The stator of a 42 mm two-phase stepper motor is a 30 mm stack of identical sheets. Design the sheet.

- Rotor: 26 mm across, with 50 teeth, 7.2° apart. The air gap is 0.1 mm, and a full step is 1.8°.
- Frame: NEMA 17, 42 mm square. Four M3 screws pass through on a 31 mm square.
- Each end cap centres itself in the stator's bore with a 26.17 mm spigot.
- Winding: 0.4 mm wire, laid by a needle from the bore. Insulation of 0.9 mm lines the winding space.
- The motor holds 0.5 N m and runs at up to 1,000 rpm.
- Rolled strip is thicker along one edge than the other; the finished stack must still be square.
- The actuator needs 120,000 sheets a year, and other motors of the range use them too.

At 120,000 sheets a year a progressive die is the obvious tool, and M400-50A in 0.5 mm gives 60 sheets a stack.

I choose eight poles. They stand 45° apart, which is 6.25 rotor teeth, so each pole is a quarter tooth off the last and neighbours belong to different phases. Every pole carries six teeth at the rotor's own pitch, formed by round notches 0.6 mm deep. The bore is 26.2 mm.

A pole is 4 mm wide. Its flux splits two ways behind it, so the yoke needs 2 mm; it has 2.3 mm at the sides. The slots open to the bore through 1.4 mm mouths, wide enough for the winding needle.

A small notch in one side, 0.3 mm deep, marks how the sheet lay in the strip. Each sheet is stacked a quarter turn on from the last, which evens out the strip's thickness. Even at the notch 2 mm of yoke remain. Screw holes are 3.2 mm, and the corners are cut to 50 mm across.

CAD program (build123d, mm):

```python
"""Stator lamination."""

import math
from build123d import *

FRAME = 42
MOTOR_HOLES = 31  # NEMA 17 square
TIE_CIRCLE = MOTOR_HOLES * math.sqrt(2)
SCREW_DIAGONAL = 45
STATOR_CORNER_D = 50
SHEET = 0.5
POLES, POLE_TEETH, ROTOR_TEETH = 8, 6, 50
TOOTH_ANGLE = 360 / ROTOR_TEETH
ROTOR_D, AIR_GAP = 26, 0.1
STATOR_BORE = ROTOR_D + 2 * AIR_GAP
NOTCH_D, NOTCH_DEPTH = 0.95, 0.6  # gaps between the teeth of stator and rotor
POLE_W, SHOE_BACK, YOKE, SLOT_MOUTH = 4, 14.3, 18.7, 1.4  # shoe and yoke from the axis
SLOT_CORNER, STATOR_HOLE = 0.3, 3.2
INDEX_NOTCH = 1
INDEX_AT = -2.8


def polar(radius, angle):
    return radius * math.cos(math.radians(angle)), radius * math.sin(math.radians(angle))


def turned_by(point, angle):
    c, s = polar(1, angle)
    return point[0] * c - point[1] * s, point[0] * s + point[1] * c


def on_circle(diameter, count, start=0):
    return [polar(diameter / 2, start + 360 * k / count) for k in range(count)]


def in_row(count, pitch):
    return [(k - (count - 1) / 2) * pitch for k in range(count)]


def frame_outline(corner_d):
    """The square frame, its corners cut to a circle."""
    with BuildSketch() as outline:
        Rectangle(FRAME, FRAME)
        Circle(corner_d / 2, mode=Mode.INTERSECT)
    return outline.sketch


def slot_points(inset=0):
    """Corners of the winding slot that lies about +x, between two poles."""
    half = 180 / POLES
    side, shoe, yoke = POLE_W / 2 + inset, SHOE_BACK + inset, YOKE - inset
    lower = [turned_by(p, -half) for p in ((shoe, side), (yoke, side))]
    ridge = 1 / math.cos(math.radians(half))
    return [(shoe * ridge, 0), *lower, (yoke * ridge, 0), *[(x, -y) for x, y in reversed(lower)]]


def notch_centres():
    """Centres of the gaps between the teeth of all stator poles."""
    radius = STATOR_BORE / 2 + NOTCH_DEPTH - NOTCH_D / 2
    return [polar(radius, 360 * pole / POLES + a) for pole in range(POLES) for a in in_row(POLE_TEETH - 1, TOOTH_ANGLE)]


TIE_HOLES = on_circle(TIE_CIRCLE, 4, SCREW_DIAGONAL)


def stator_slot():
    with BuildSketch() as slot:
        Polygon(*slot_points(), align=None)
        fillet(slot.vertices(), SLOT_CORNER)
        with Locations((SHOE_BACK, 0)):
            Rectangle(2 * (SHOE_BACK - ROTOR_D / 2 + 1), SLOT_MOUTH)
    return slot.sketch


def stator_outline():
    with BuildSketch() as outline:
        add(frame_outline(STATOR_CORNER_D))
        with Locations((FRAME / 2 + INDEX_NOTCH / 5, INDEX_AT)):
            Circle(INDEX_NOTCH / 2, mode=Mode.SUBTRACT)
    return outline.sketch


with BuildPart() as lamination:
    with BuildSketch():
        add(stator_outline())
        Circle(STATOR_BORE / 2, mode=Mode.SUBTRACT)
        with PolarLocations(0, POLES, 180 / POLES):
            add(stator_slot(), mode=Mode.SUBTRACT)
        with Locations(*notch_centres()):
            Circle(NOTCH_D / 2, mode=Mode.SUBTRACT)
        with Locations(*TIE_HOLES):
            Circle(STATOR_HOLE / 2, mode=Mode.SUBTRACT)
    extrude(amount=SHEET)

result = lamination.part
```
